- Lets an operator wind a small vertical lift up or down by hand while its motor is dead.
- It sits on the upper end of the lead screw: 8 mm trapezoidal thread, 4 mm of travel a turn. The top 8 mm of the screw are free for it.
- Datum is the screw's top end. Fixed parts pass 6 mm above it. The heads of the lift nut's screws rise to 11.5 mm below it.
- A fixed bracket passes 15 mm behind the screw's axis. At the top of its travel the lift stands 20 mm to each side of the axis.
- The lift and its load weigh 2.8 kg, and the motor's detent adds 0.015 N m.
- It turns with the screw in normal running, at 225 rpm, and must not work loose. Fingers may be wet.
- Five a year.

Raising 28 N on a 4 mm lead at 68% efficiency takes 26 N mm, and the detent adds 15. On a 24 mm knob that is 41 / 12 = 3.4 N at the rim, easy for two fingers. The diameter also leaves 3 mm to the bracket behind.

The knob is 10 mm high. An 8.2 mm bore, 8 mm deep, slips over the thread until the screw's end meets the 2 mm roof. That leaves 4 mm above and 3.5 mm below.

An M3 set screw in a heat-set insert grips the screw from the side, so the knob comes off without harm. It goes in with a drop of removable thread locker, so that it doesn't work loose as the lift runs up and down. Eight 3 mm flutes give wet fingers a hold, and the insert sits between two of them.

I print it in PETG on its top, with the bore open upward and no support.

The part in build123d (millimetres):

```python
"""Lift knob. Winds the lift back by hand while the drives are dead. Origin: the lead screw's top end; the set screw lies toward +x."""

from build123d import *

UP = (0, 0, 1)
DOWN = (0, 0, -1)
LEFT = (-1, 0, 0)
RIGHT = (1, 0, 0)
BACK = (0, 1, 0)
STANDING = (Align.CENTER, Align.CENTER, Align.MIN)
CUT = Mode.SUBTRACT
CLEAR = {3: 3.4, 4: 4.5, 5: 5.5}  # clearance holes, ISO 273 medium
LEAD_IN = 0.5
SCREW_D = 8
KNOB_D, KNOB_H, KNOB_SEAT, KNOB_FLUTES, KNOB_FLUTE_D = 24, 10, 8, 8, 3  # on the lead screw's top


def seat(x, y, z, way=UP, along=None):
    """A place whose z axis points that way."""
    return Location(Plane(origin=(x, y, z), z_dir=way, x_dir=along or (BACK if way[0] else RIGHT)))


def boss(d, length, way, *starts, mode=Mode.ADD):
    with Locations(*[seat(*start, way) for start in starts]):
        Cylinder(d / 2, length, align=STANDING, mode=mode)


def drill(d, depth, way, *starts):
    boss(d, depth, way, *starts, mode=CUT)


def lead_in(d, way, *starts):
    """Chamfers the mouths of holes."""
    with Locations(*[seat(*start, way) for start in starts]):
        Cone(d / 2 + LEAD_IN, d / 2, LEAD_IN, align=STANDING, mode=CUT)


KNOB_SCREW_Z = -KNOB_SEAT / 2

with BuildPart() as knob:
    with BuildSketch(Plane.XY.offset(-KNOB_SEAT)):
        Circle(KNOB_D / 2)
        with PolarLocations(KNOB_D / 2, KNOB_FLUTES, 180 / KNOB_FLUTES):
            Circle(KNOB_FLUTE_D / 2, mode=CUT)
    extrude(amount=KNOB_H)
    drill(SCREW_D + 0.2, KNOB_SEAT, DOWN, (0, 0, 0))
    lead_in(SCREW_D + 0.2, UP, (0, 0, -KNOB_SEAT))
    drill(CLEAR[3], KNOB_D / 2, RIGHT, (0, 0, KNOB_SCREW_Z))
    drill(4, 4, LEFT, (KNOB_D / 2, 0, KNOB_SCREW_Z))  # M3 insert

result = knob.part
```
